A painting robot's turret turns on a fixed base. This piece stands on the base and ends the turret's swing in both directions. Radii are from the turning axis, heights from the base's underside.
- Base: an upright slot 24 mm wide and 7 mm deep, its floor at radius 137. It is closed below at height 142 with 8.5 mm corner radii and open at the top. Two M10 threads on its centreline, at heights 155 and 177.
- Turret: its underside sweeps past at height 214. A steel tongue hangs from it, at radius 148 to 171, down to height 188.
- Rubber wedges are glued to both sides of the piece, at radius 148 to 173 and height 189 to 209.
- Load: 7.7 kN sideways at radius 160, from either side.
- Overspray and splashed water.
- 200 a year.

The blow comes from the side, so I let the slot take it and leave the screws only to hold the piece down. It is a plain bar of C45, milled in two set-ups: 23.9 mm wide for the 24 mm slot, and 68 mm long, which ends 3 mm under the turret. It stands 37 mm out of the slot's floor, to radius 174, so it backs the whole rubber.

Both screws sit below the rubber and the tongue, with their heads sunk 12 mm deep. The force acts about 20 mm outside the slot's flanks and tries to tip the bar: 7.7 kN × 20 mm = 150 N m. Over half the width that is 13 kN of lift, which two M10 screws hold. The lower corners are rounded to 9 mm to clear the slot's 8.5 mm corners.

The model, in CadQuery:

```python
"""Axis 1 stop. z = 0 is the slot's floor, at radius 137, and z points outward; y = 0 is at height 199, and y points down."""

import cadquery as cq

KEY_PLAY = 0.1                                  # a stop is this much narrower than its slot
CLEAR = {3: 3.4, 4: 4.5, 5: 5.5, 6: 6.6, 8: 9, 10: 11, 12: 13.5, 16: 18}
CAP_HEAD = {3: (5.5, 2.5), 4: (7, 3), 5: (8.5, 4), 6: (10, 5), 8: (13, 6), 10: (16, 8)}   # ISO 4762: head and key

STOP_1_WIDTH, STOP_1_ENDS, STOP_1_LEVEL = 24, (143, 211), 199
STOP_1_SPOTS = [(0, 155), (0, 177)]

height, size, grip = 37, 10, 25

stop = (
    cq.Workplane("XY", origin=(0, STOP_1_LEVEL - STOP_1_ENDS[1], 0))
    .box(STOP_1_WIDTH - KEY_PLAY, STOP_1_ENDS[1] - STOP_1_ENDS[0], height, centered=(True, False, False))
    .edges("|Z and >Y").fillet(9)
    .edges("|Z and <Y").fillet(1)
)

stop = (
    stop.faces(">Z").workplane(origin=(0, 0, height))
    .pushPoints([(y, STOP_1_LEVEL - z) for y, z in STOP_1_SPOTS])
    .cboreHole(CLEAR[size], CAP_HEAD[size][0] + 1, height - grip)
)

result = stop
```
